- End link of a robotic hand's thumb; the index finger presses objects against it.
- Datum: its pivot along x, z to the tip, −y the gripping side. The tip ends at z 35.
- It turns 90° in a fork with a 10.6 mm slot, floor 7.7 below the pivot, on a 4 mm pin, and must stop at straight.
- A return spring sits round the pin: coil 8.3 outside, 5.4 long, with an 11 mm leg bearing on this link 3.8 behind the pivot.
- Two 0.6 mm cords wrap the pivot on a 5 mm radius at x ±4.75 and end in this link; up to 70 N each.
- The closing tendon, 0.6 mm, arrives on the gripping side, 6 from the pivot, and ends here too; up to 42 N.
- All three lines must be retightened from outside.
- Knock: 20 N at z 25, from the gripping side or sideways.
- 20 a year, indoors.

Three lines end in this link and all must be reset from outside, so I bring them to one place: an M2.5 washer-head screw on the back, 16.5 mm above the pivot, in a bonded insert. Both cords come up the back to it in grooves. The tendon runs behind a lip of 2.5 mm radius, then over the tip in a groove 1.5 mm deep at the end, and down to the same screw.

The tongue is 8.8 mm wide. A 5.8 mm slot through it cradles the spring and leaves cheeks of 1.5 mm, each with a pulley 0.7 mm high for a cord. The knock's moment here is only 20 × 25 = 500 N mm. A heel stops the link at straight.

The pad swells to 17.2 mm across and stands 1 mm toward the gripping side. Clear resin shows the lines at work; printed on its back, the link keeps its pad free of supports.

The part in CadQuery (millimetres):

```python
"""Thumb tip."""

import math
import cadquery as cq

LINK_W = 16
LINK_D = 14.8
LUG_R, SWING_R = 7, 7.7
TIP_TONGUE = 8.8
TONGUE_HOLE = 4.3
SIDE_PLAY = 0.2
ROOT_R = 0.8
CORD_D = 0.6
CORD_R = 5
CORD_HOLE = 1.3
CORD_BEND = 2
TIP_PULLEY_H = 0.7
TIP_PULLEY_FLARE = 0.3
TIP_FORK = TIP_TONGUE + 2 * (TIP_PULLEY_H + SIDE_PLAY)
CORD_TURN_Z = 14.2
SPRING_WIRE = 0.65
COIL_R = 3.8
LEG_L = 11
SPRING_SLOT, CRADLE_R, CRADLE_END, LEG_SLIT = 5.8, 4.5, -2.5, 1.1
TUNNEL_D = 1.6
GROOVE_W = 1.8
LIP_R = 2.5
LIP_Z = 10.5
PULLEY_R = 5.7
LIP_Y = -LINK_D / 2
TUNNEL_BACK = LIP_Y + LIP_R + TUNNEL_D
TIP_R, TIP_DOME, TIP_FULL, TIP_PAD = 8.6, 10, 15, 1  # the pad stands out toward the gripping side
TIP_NECK, SHANK_FULLNESS = 19, (3.6, 3.6, 3.3, 2.7)  # the pad's bulb rises from the shank in a crease, so far from the end
GROOVE_FRONT, GROOVE_BACK, GROOVE_DEPTH = -5.6, 6, 1.5
ANCHOR_D = 6.5
ANCHOR_Y = 4.6
ANCHOR_Z = 16.5
SHOULDER = (ANCHOR_Y - CORD_BEND, math.sqrt((SWING_R + CORD_BEND) ** 2 - (ANCHOR_Y - CORD_BEND) ** 2))  # the centre of the round that a cord takes to the clamp
THUMB_TIP = 35
INSERT_L, GLUE_GAP, LEAD_IN = 4, 0.2, 0.3  # cured resin does not melt, so it takes grooved inserts, bonded in with epoxy


def plate(width, points):
    """A side view's outline, as thick as that about the middle."""
    return cq.Workplane("YZ").polyline(points).close().extrude(width / 2, both=True)


def mouth(at, way, d, lead=LEAD_IN):
    """The lead-in of a hole that opens that way."""
    way = cq.Vector(*way)
    return cq.Solid.makeCone(d / 2, d / 2 + lead + 0.1, lead + 0.1, cq.Vector(*at) - way * lead, way)


def insert_hole(body, seat, thread, depth=INSERT_L + 2, gap=GLUE_GAP):
    """Runs along the seat's normal, into the body."""
    body = body.cut(seat.circle((thread + 1 + gap) / 2).extrude(INSERT_L))
    body = body.cut(seat.circle((thread + 0.2) / 2).extrude(depth))
    return body.cut(mouth(seat.plane.origin.toTuple(), (-seat.plane.zDir).toTuple(), thread + 1 + gap, 0.2))


def tongue(body, width, hole, boss_foot, boss_top, boss_h):
    """The blade that turns in a fork, at the origin, with a boss on each side; its heel stops it at straight."""
    heel = SWING_R - 0.02
    lug = (
        cq.Workplane("YZ")
        .moveTo(-LUG_R, SWING_R)
        .lineTo(-LUG_R, 0)
        .threePointArc((0, -LUG_R), (LUG_R, 0))
        .lineTo(LUG_R, SWING_R)
        .close()
        .extrude(LINK_W, both=True)
    )
    stop = plate(2 * LINK_W, [(0, 0), (2, -6.5), (3, -heel), (15, -heel), (15, SWING_R), (0, SWING_R)])
    waste = cq.Workplane("XY").box(2 * LINK_W, 30, 25).translate((0, 0, SWING_R - 12.5)).cut(lug).cut(stop)
    body = body.cut(waste)
    for side in (-1, 1):
        face = side * width / 2
        notch = (
            cq.Workplane("YZ", origin=(face, 0, 0))
            .moveTo(-15, -15)
            .lineTo(15, -15)
            .lineTo(15, 4)
            .lineTo(math.sqrt(SWING_R**2 - 4**2), 4)
            .threePointArc((SWING_R * math.cos(math.radians(60)), SWING_R * math.sin(math.radians(60))), (0, SWING_R))
            .lineTo(-15, SWING_R)
            .close()
            .extrude(side * LINK_W)
        )
        boss = cq.Solid.makeCone(boss_foot, boss_top, boss_h, cq.Vector(face, 0, 0), cq.Vector(side, 0, 0))
        root_relief = (
            cq.Workplane("XY")
            .box(ROOT_R, 30, ROOT_R)
            .rotate((0, 0, 0), (0, 1, 0), 45)
            .translate((face, 0, -heel))
        )  # clear of the fork's root
        body = (
            body.cut(notch)
            .union(cq.Workplane(obj=boss))
            .cut(mouth((face + side * boss_h, 0, 0), (side, 0, 0), hole))
            .cut(root_relief)
        )
    return body.cut(cq.Workplane("YZ").circle(hole / 2).extrude(LINK_W, both=True))


def oval(z, y, half_x, half_y, fullness):
    """A section of a fingertip: an ellipse at fullness 2."""
    turns = [math.radians(45 + 15 * k) for k in range(24)]
    reach = [(abs(math.cos(t)) ** fullness + abs(math.sin(t)) ** fullness) ** (-1 / fullness) for t in turns]
    points = [cq.Vector(half_x * r * math.cos(t), y + half_y * r * math.sin(t), z) for t, r in zip(turns, reach)]
    return cq.Wire.assembleEdges([cq.Edge.makeSpline(points, periodic=True, parameters=list(range(25)))])


def arch(width, top, r):
    """A round-topped block behind the clamp's seat, from the cradle up."""
    foot = CRADLE_R - 1
    return (
        cq.Workplane("XY")
        .box(width, TIP_R, top - foot, centered=(True, False, False))
        .edges("|Y and >Z")
        .fillet(r)
        .translate((0, ANCHOR_Y, foot))
    )


length = THUMB_TIP

root, neck, crown = -SWING_R - 1, length - TIP_NECK, length - TIP_DOME
shank = [oval(root + (neck - root) * k / 3, 0, LINK_W / 2, LINK_D / 2, fullness) for k, fullness in enumerate(SHANK_FULLNESS)]
bulb = [shank[-1]]
for k in (1, 2, 3):
    s = math.sin(k * math.pi / 8)
    bulb.append(oval(neck + (crown - neck) * k / 4, -TIP_PAD * s, LINK_W / 2 + (TIP_R - LINK_W / 2) * s, LINK_D / 2 + (TIP_R - LINK_D / 2) * s, 2 + (SHANK_FULLNESS[-1] - 2) * (1 - s)))
for angle in (0, 16, 33, 50, 68, 85):
    r = TIP_R * math.cos(math.radians(angle))
    bulb.append(oval(crown + TIP_DOME * math.sin(math.radians(angle)), -TIP_PAD, r, r, 2))
link = cq.Workplane(obj=cq.Solid.makeLoft(shank)).union(cq.Workplane(obj=cq.Solid.makeLoft(bulb)))

floor = CORD_R - CORD_D / 2
link = tongue(link, TIP_TONGUE, TONGUE_HOLE, floor - TIP_PULLEY_FLARE / 2, floor + TIP_PULLEY_FLARE / 2, TIP_PULLEY_H)

# the cradle centres the spring, and the heel keeps it wound until the link is in its fork
cradle = (
    cq.Workplane("YZ")
    .moveTo(-15, -15)
    .lineTo(CRADLE_R, -15)
    .lineTo(CRADLE_R, 0)
    .threePointArc((0, CRADLE_R), (-CRADLE_R, 0))
    .lineTo(-CRADLE_R, CRADLE_END)
    .lineTo(-15, CRADLE_END)
    .close()
    .extrude(SPRING_SLOT / 2, both=True)
)
link = link.cut(cradle)

# takes a spring's leg, which bears on its back wall
back, end = COIL_R + SPRING_WIRE / 2, LEG_L + 0.5
link = link.cut(plate(SPRING_SLOT, [(back, end), (back - LEG_SLIT, end), (back - LEG_SLIT, 0), (back, 0)]))

# the cords' grooves, up its back to the clamp
link = link.cut(arch(TIP_FORK, CORD_TURN_Z + CORD_HOLE, LIP_R + 0.5).cut(arch(TIP_TONGUE, CORD_TURN_Z, LIP_R)))

# the cord that comes over the pulley turns round the shoulder
side_groove = cq.Workplane("YZ", origin=(-TIP_FORK / 2, 0, 0))
groove_w = (TIP_FORK - TIP_TONGUE) / 2
turn = (
    side_groove.polyline([
        SHOULDER,
        tuple(v * (SWING_R - 0.5) / (SWING_R + CORD_BEND) for v in SHOULDER),
        (ANCHOR_Y + 1, CRADLE_R),
        (ANCHOR_Y + 1, SHOULDER[1]),
    ])
    .close()
    .extrude(groove_w)
    .cut(side_groove.moveTo(*SHOULDER).circle(CORD_BEND).extrude(groove_w))
)
link = link.cut(turn)

# the tendon's way, over the tongue and behind a round lip
full = length - TIP_FULL
lean = math.atan2(LIP_Y + LIP_R - (GROOVE_FRONT - TUNNEL_D), full - LIP_Z)
tunnel = (
    cq.Workplane("YZ")
    .moveTo(-15, -15)
    .lineTo(TUNNEL_BACK, -15)
    .lineTo(TUNNEL_BACK, LIP_Z)
    .lineTo(GROOVE_FRONT, full)
    .lineTo(GROOVE_FRONT - TUNNEL_D, full)
    .lineTo(LIP_Y + LIP_R * math.cos(2 * lean), LIP_Z + LIP_R * math.sin(2 * lean))
    .threePointArc((LIP_Y + LIP_R, LIP_Z), (LIP_Y, LIP_Z - LIP_R))
    .lineTo(-15, LIP_Z - LIP_R)
    .close()
    .extrude(GROOVE_W / 2, both=True)
    .cut(cq.Workplane("YZ").circle(PULLEY_R).extrude(GROOVE_W / 2, both=True))
)
link = link.cut(tunnel)

# its groove over the tip and down the back
groove_floor = (
    cq.Workplane("YZ")
    .center((GROOVE_FRONT + GROOVE_BACK) / 2, full)
    .ellipse((GROOVE_BACK - GROOVE_FRONT) / 2, TIP_FULL - GROOVE_DEPTH)
    .extrude(GROOVE_W / 2, both=True)
)
link = link.cut(plate(GROOVE_W, [(-15, full), (15, full), (15, length + 1), (-15, length + 1)]).cut(groove_floor))
link = link.cut(plate(GROOVE_W, [
    (ANCHOR_Y, ANCHOR_Z),
    (15, ANCHOR_Z),
    (15, ANCHOR_Z + 8),
    (GROOVE_BACK + 0.2, ANCHOR_Z + 8),
    (ANCHOR_Y, ANCHOR_Z + 3),
]))

anchor_seat = cq.Workplane("XZ", origin=(0, ANCHOR_Y, ANCHOR_Z))
link = link.cut(anchor_seat.circle((ANCHOR_D + 0.7) / 2).extrude(-TIP_R))
link = insert_hole(link, anchor_seat, 2.5)

result = link
```
